The base of a large outdoor figure is a flat, welded polygon of 40 mm square tube. This bar closes it between the rear bar and the middle side bar, on the left and on the right.

Seen from above, with x forward and y outward from the figure's centre line:

- its centre line runs from (−770, 1140) to (−290, 1366);
- at the first point it meets the rear bar, which runs straight across, along y;
- at the second it meets a bar that goes on to (350, 1326);
- top and bottom must be flush with both neighbours.

A fitter of 100 kg may stand on it at mid length. Both ends are closed by the joints, and the base stays out in the rain. One shape should serve both sides. 24 a year.

The two corner points are 530.5 mm apart, and flush joints call for the same 40 mm square section as the neighbours. On its trolley the base rests on rails 605 mm from the centre line, so this bar overhangs and nothing stands under its front corner. Reckoned as held at the rear corner alone, with a 2 mm wall, a 1 kN fitter at mid length, 265 mm out, gives 265 N m and about 76 MPa, so mild steel S235 is ample.

Each end is sawn at half the angle between the bars: 32.4° off square at the rear and 14.4° at the front. The cut faces then match their neighbours all round and leave no open tube. Because the section is symmetrical, the same bar turned over fits the other side.

Welding seals both ends, so hot air needs a way out. A 4 mm vent goes through one wall only, 212 mm from the rear corner, on the side that faces into the base. It lies at half height, so rain that got in could not run out and would rust the bare inside. So once the base is welded, cool and painted, a dab of polyurethane sealant closes the vent. The mitred tubes open into one another, so the same is asked for the vents of the seven other bars in the rim. Saw, drill, weld, paint, seal: nothing here needs a tool of its own.

The part in build123d (millimetres):

```python
"""Base rear side, drawn as the right-hand bar: x runs along its centre line from the rear corner, y into the base, z up."""

import math
from collections import namedtuple
from build123d import *

LEFT, RIGHT = SIDES = (1, -1)
BASE_TUBE = (40, 2)
ANCHOR_TUBE = (20, 3)
BASE_RIM = [(-770, 1140), (-290, 1366), (350, 1326), (1000, 1016)]
ANCHOR_Y = 900


def heading(a, b):
    return math.degrees(math.atan2(b[1] - a[1], b[0] - a[0]))


def along(point, way):
    """A frame at the point whose z runs that way."""
    return Plane(Vector(point), z_dir=Vector(way)).location


LEAD_IN, LONG_LEAD = 0.5, 1
Sawn = namedtuple("Sawn", "kind size length mitres holes", defaults=((0, 0), ()))
Drilled = namedtuple("Drilled", "at way d depth fit", defaults=("plain",))
DOWN = Vector(0, 0, -1)


def hole_cutter(hole):
    """A reamed or countersunk hole has a lead-in at its mouth."""
    r, lead = hole.d / 2, {"ream": LEAD_IN, "sink": LONG_LEAD}.get(hole.fit, 0)
    with BuildPart() as part:
        with BuildSketch(Plane.XZ):
            Polygon((0, 0), (r + lead, 0), *[(r, lead)] * bool(lead), (r, hole.depth), (0, hole.depth), align=None)
        revolve()
    return along(hole.at, hole.way) * part.part


def square_tube(size, length, mitres=(0, 0), holes=()):
    """With a vent in one wall, since welding shuts both ends; sealant closes it after painting."""
    return Sawn("box", size, length, mitres, [Drilled((0.4 * length, size[0] / 2, 0), (0, -1, 0), 4, size[1] + 1), *holes])


RIM = [*((x, -y) for x, y in BASE_RIM), *BASE_RIM[::-1]]


def rim_bar(k, anchors=False):
    """The bar from corner k to the next, mitred to its neighbours; the end bars take sleeves for M12 anchors in a plinth."""
    before, a, b, after = (RIM[(k + i) % len(RIM)] for i in (-1, 0, 1, 2))
    length, side = math.dist(a, b), BASE_TUBE[0]
    mitres = ((heading(a, b) - heading(before, a)) % 360 / 2, -((heading(b, after) - heading(a, b)) % 360) / 2)
    return square_tube(BASE_TUBE, length, mitres, [Drilled((length / 2 + s * ANCHOR_Y, 0, side / 2), DOWN, ANCHOR_TUBE[0] + 0.2, side) for s in SIDES if anchors])


BASE_REAR_SIDE, BASE_MIDDLE_SIDE, BASE_FRONT_SIDE = map(rim_bar, range(3))
cut = BASE_REAR_SIDE

reach = 60
start, end = (reach * math.tan(math.radians(m)) for m in cut.mitres)
cutters = [hole_cutter(hole) for hole in cut.holes]
with BuildPart() as part:
    with BuildSketch(Plane.YZ.offset(-2 * reach)):
        if cut.kind == "rect":
            Rectangle(*cut.size)
        elif cut.kind == "round":
            Circle(cut.size / 2)
        elif cut.kind == "tube":
            Circle(cut.size[0] / 2)
            Circle(cut.size[0] / 2 - cut.size[1], mode=Mode.SUBTRACT)
        else:
            side, wall = cut.size
            RectangleRounded(side, side, 2 * wall)
            RectangleRounded(side - 2 * wall, side - 2 * wall, wall, mode=Mode.SUBTRACT)
    extrude(amount=cut.length + 4 * reach)
    with BuildSketch():
        Polygon((-start, -reach), (cut.length - end, -reach), (cut.length + end, reach), (start, reach), align=None)
    extrude(amount=reach, both=True, mode=Mode.INTERSECT)
    for cutter in cutters:
        add(cutter, mode=Mode.SUBTRACT)

result = part.part
```
